Two back legs of a small table are tied together by this rail, which also holds the rear end of a drawer's hold-down bar. Sizes run from the top edge and the outer face.

- The legs stand 282 mm apart and are 30 mm thick. The joint is 93 mm high, flush with the legs outside.
- The legs are bored for 8 mm dowels, 40 mm long, of which 21 mm enters the rail. They lie 10 mm behind the outer face. Seen from outside they are 16, 40 and 64 mm down at the left end, and 28, 52 and 76 mm at the right.
- The hold-down bar arrives at mid-length, 40 mm wide, flush with the top edge. Its end is 6 mm thick, has its corners rounded to 4 mm in plan and laps 10 mm over the rail.
- Glue blocks need a flat inner face.
- When the table is dragged, a foot sees 60 N sideways, 666 mm below the top edge.
- 300 a year.

Dragging is what loads this rail. A foot pushed outward levers the leg about the rail's top edge. The lowest dowel at the left end then pulls with 60 x 666 x 64 / (16² + 40² + 64²) = 430 N. Over an 8 mm dowel glued 19 mm deep in the leg that is 0.9 MPa, which wood glue holds.

The rail is mahogany, 282 x 93 x 18 mm. At 18 mm there is 6 mm of wood outside the dowel holes and 4 mm inside. The holes are 22 mm deep, with 1 mm for air and glue.

The bar drops from above into a housing 40.2 mm wide, 6 mm deep and 10.5 mm long, which leaves 7.5 mm of wood behind an unbroken show face. Its corners have the cutter's 4 mm radius.

The board is sawn, routed once for the housing and bored at both ends in a jig. The rest of the inner face stays flat.

The model, in OpenSCAD:

```openscad
// Rear apron.

$fn = 96;

FRAME_W = 342;
APRON_H = 93;
LEG = 30;
REAR_T = 18;
SPAN_X = FRAME_W - 2 * LEG;
FIT = 0.2;  // play in glued joints
ROOM = 0.5;  // play where pieces run, or go in between others
CUTTER_R = 4;  // corners of routed recesses and housings
DOWEL_L = 40;
DOWEL_IN_LEG = 19;
DOWEL_AIR = 1;
APRON_DOWEL = 8;
APRON_DOWEL_INSET = 10;
// at an apron's two ends, so that the dowels pass each other in a leg
HIGH_DROPS = [16, 40, 64];
LOW_DROPS = [28, 52, 76];
DOWEL_HOLE = DOWEL_L - DOWEL_IN_LEG + DOWEL_AIR;
TONGUE = 6;
KICKER_W = 40;
KICKER_LAP = 10;
EPS = 0.01;

// Holes in the left end.
module apron_dowels(length, drops) {
    for (drop = drops)
        translate([-length / 2 - EPS, -drop, -APRON_DOWEL_INSET])
            rotate([0, 90, 0])
                cylinder(d = APRON_DOWEL, h = DOWEL_HOLE + EPS);
}

// Top edge on y = 0, show face on z = 0.
module apron_blank(length, thickness) {
    difference() {
        translate([-length / 2, -APRON_H, -thickness])
            cube([length, APRON_H, thickness]);
        apron_dowels(length, HIGH_DROPS);
        mirror([1, 0, 0])
            apron_dowels(length, LOW_DROPS);
    }
}

// The kicker's housing, centred on the edge that it enters.
module housing() {
    translate([0, EPS, -REAR_T])
        rotate([90, 0, 0])
            linear_extrude(TONGUE + EPS)
                offset(r = CUTTER_R)
                    offset(delta = -CUTTER_R)
                        square([KICKER_W + FIT, 2 * (KICKER_LAP + ROOM)], center = true);
}

difference() {
    apron_blank(SPAN_X, REAR_T);
    housing();
}
```
